The water of a fire monitor leaves through a ring gap between a fixed baffle and this part. Distances are from the nozzle body's front end, forward positive.

- Nozzle body: M64 × 1.5 thread from −21 to −4, then a plain 65.6 mm bore to the front. A vane support with a 57 mm opening lies at −22 and must be clamped. It carries the baffle on a stem and is 61.9 mm across, so both can leave forward through the thread.
- Baffle: its back widens from 24 mm across at 0 to 56 mm at +7.4.
- Outlet area 500 mm², the sheet leaving as a cone of about 120°.
- A sleeve of 72 mm bore slides over everything and reaches past the front.
- The part must come out from the front with a hand tool, baffle in place, to free a stone.
- Fresh water, 8 bar, 12 bar at test. 400 a year.

The gap decides the flow, so the mouth comes first. From a 46 mm throat it flares to 61.5 mm at the tip, 6 mm ahead of the body. The baffle's edge then stands 2.8 mm off the flare at about 29 mm radius, which makes 2π × 28.9 × 2.8 = 508 mm². Flare and baffle point 52° and 65° off the axis, about 120° of cone together. Behind the throat the bore narrows smoothly from 57 mm.

I turn it from 6061 bar. Its inner end clamps the vane support, so the rim keeps 0.3 mm clear of the body. The thread's relief doubles as a groove for an O-ring in the 65.6 mm bore; the thread needs only grease and comes loose again.

The rim is 71.6 mm across, inside the sleeve. Two 3 mm holes at 33 mm radius lie in the open ring between baffle and sleeve, where a pin spanner reaches them.

The model, in CadQuery:

```python
"""Seat ring. Greased and tightened to 25 N m. It unscrews from the front, with the sleeve back and all else in place, brings baffle, stem and vane support out with it, and frees a stone. z runs forward along the nozzle's axis; the nozzle body's front end lies at z = 346."""

import cadquery as cq

THREAD_RELIEF = 3.5
SLIDE_D = 72
BODY_END, TIP = 346, 352
SEAT_THREAD, SEAT_START, THROAT_R, MOUTH_R = 64, 324, 23, 30.75
SEAT_CLEAR = 0.3  # under the seat ring's rim, so that its end clamps the vane support
VANE_RIM = 57
PEG_D, PEG_DEEP, SEAT_PEGS_R, SEAT_PEGS_ANGLE = 3, 3.5, 33, 22  # holes for a pin spanner in the seat ring's face, open between baffle and sleeve


def male_end(shoulder, d, length):
    """A thread that points backward from a shoulder, with chamfer and relief."""
    r, start = d / 2, shoulder - length
    return [(r - 1.2, start), (r, start + 1.2), (r, shoulder - THREAD_RELIEF), (r - 1.2, shoulder - THREAD_RELIEF), (r - 1.2, shoulder)]


def seat_outline():
    r, rim = SLIDE_D / 2 - 0.2, BODY_END + SEAT_CLEAR
    return [*male_end(rim, SEAT_THREAD, rim - SEAT_START), (r, rim), (r, TIP - 0.6), (r - 0.6, TIP)]


def seat_bore():
    return [(VANE_RIM / 2, SEAT_START), (THROAT_R, BODY_END - 3), (THROAT_R, BODY_END), (MOUTH_R, TIP)]


seat = (
    cq.Workplane("XZ")
    .polyline(seat_outline() + seat_bore()[::-1])
    .close()
    .revolve(360, (0, 0), (0, 1))
    .copyWorkplane(cq.Workplane("XY", origin=(0, 0, TIP)))
    .polarArray(SEAT_PEGS_R, SEAT_PEGS_ANGLE, 360, 2)
    .circle(PEG_D / 2)
    .cutBlind(-PEG_DEEP)
)

result = seat
```
